Stator laminations for an eight-pole servo motor, stacked 53 mm long. The edge of the stack is the motor's outer wall, with no housing round it.

The outline must match the end shields: a cross 192 over flats with arms 133 wide, outer corners R8, hollows R13, less 0.3 all round for resin and paint. The rotor is 108.6 across and needs about 0.7 of gap. It puts 0.83 T in the gap under magnets 36° wide, at 200 Hz. The winding has 36 coil sides, each of 66 wires 1.15 thick in a 0.25 film, drawn in from the bore. Four M8 screws pass at (86, 56) and its quarter turns, one of them inside an 11 mm pin.

The motor has no fan, so iron loss counts, and so does price. The press gives 125 t. We need 530,000 a year.

Half a million identical sheets call for a progressive die. The cut edge is about 3470 long, so 3470 x 0.5 x 470 MPa is 83 t, within the press.

M400-50A at 0.5 thick is the compromise between loss and price. A 0.35 sheet would halve the eddy loss but needs 151 for this stack. The strip carries bonding varnish, which insulates the sheets and bakes them into one block.

The teeth are 5.4 wide and parallel. A slot pitch at the 110 bore is 9.6, so they carry 0.83 x 9.6 / 5.4 = 1.5 T. Behind the slots 12.8 of iron remains at the flats, at about 1.1 T.

Each slot is pear-shaped, about 175 mm², for 69 mm² of wire and its film. The mouth is 2.6, wide enough for two wires abreast. All four screw holes are 11, so the pin fits any of them. A small notch on two opposite sides marks the stacking.

CAD program (CadQuery, mm):

```python
"""Stator sheet."""

from math import cos, radians, sin, tan
import cadquery as cq

HALF = 96  # axis to each flat
ARM = 66.5  # half the width of a flat, between the bolt channels
ARM_R, CHANNEL_R = 8, 13
SHEET_T = 0.5
COAT_T = 0.3  # resin and paint over the edges of the sheets
TIE_AT = (86, 56)
PIN_D = 11
BORE_D, SLOTS, TOOTH_W, SLOT_MOUTH, SLOT_SHOULDER, SLOT_CENTRE = 110, 36, 5.4, 2.6, 56, 79
SLOT_PITCH = 360 / SLOTS
MARK_W, MARK_DEPTH = 1.2, 0.6  # the stacking mark along each side


def slope(angle):
    return tan(radians(angle))


def polar(radius, angle):
    return radius * cos(radians(angle)), radius * sin(radians(angle))


def pinwheel(*corners):
    """The points of one quadrant, repeated at every quarter turn."""
    return [(x * c - y * s, x * s + y * c) for c, s in ((1, 0), (0, 1), (-1, 0), (0, -1)) for x, y in corners]


def stack_blank(inset):
    flat, side = HALF - inset, ARM - inset
    return (
        cq.Workplane("XY")
        .polyline(pinwheel((flat, side), (side, side), (side, flat)))
        .close()
        .extrude(SHEET_T)
        .edges("|Z")
        .edges(">X or <X or >Y or <Y")
        .fillet(ARM_R - inset)
        .edges("|Z")
        .edges(cq.selectors.BoxSelector((-ARM, -ARM, -1), (ARM, ARM, 1)))
        .fillet(CHANNEL_R + inset)
        .faces(">Z")
        .workplane(origin=(0, 0, 0))
        .rarray(2 * HALF, 1, 2, 1)
        .rect(2 * (MARK_DEPTH + inset), MARK_W + 2 * inset)
        .cutThruAll()
    )


TIE_SCREWS = pinwheel(TIE_AT)
SLOT_R = SLOT_CENTRE * sin(radians(SLOT_PITCH / 2)) - TOOTH_W / 2  # the round bottom of a slot between parallel teeth


def slot_punch():
    """A slot with its mouth to the bore."""
    dx, y = polar(SLOT_R, 90 + SLOT_PITCH / 2)
    x = SLOT_CENTRE + dx
    neck = y - (x - SLOT_SHOULDER) * slope(SLOT_PITCH / 2)
    mouth = BORE_D - SLOT_SHOULDER
    return (
        cq.Workplane("XY")
        .moveTo(x, y)
        .lineTo(SLOT_SHOULDER, neck)
        .lineTo(SLOT_SHOULDER, SLOT_MOUTH / 2)
        .lineTo(mouth, SLOT_MOUTH / 2)
        .lineTo(mouth, -SLOT_MOUTH / 2)
        .lineTo(SLOT_SHOULDER, -SLOT_MOUTH / 2)
        .lineTo(SLOT_SHOULDER, -neck)
        .lineTo(x, -y)
        .threePointArc((SLOT_CENTRE + SLOT_R, 0), (x, y))
        .close()
        .extrude(SHEET_T)
    )


punch = slot_punch().val()
slots = (
    cq.Workplane("XY")
    .polarArray(0, SLOT_PITCH / 2, 360, SLOTS)
    .eachpoint(lambda loc: punch.moved(loc))
)

sheet = (
    stack_blank(COAT_T)
    .faces(">Z")
    .workplane(origin=(0, 0, 0))
    .hole(BORE_D)
    .pushPoints(TIE_SCREWS)
    .hole(PIN_D)
    .cut(slots)
)

result = sheet
```
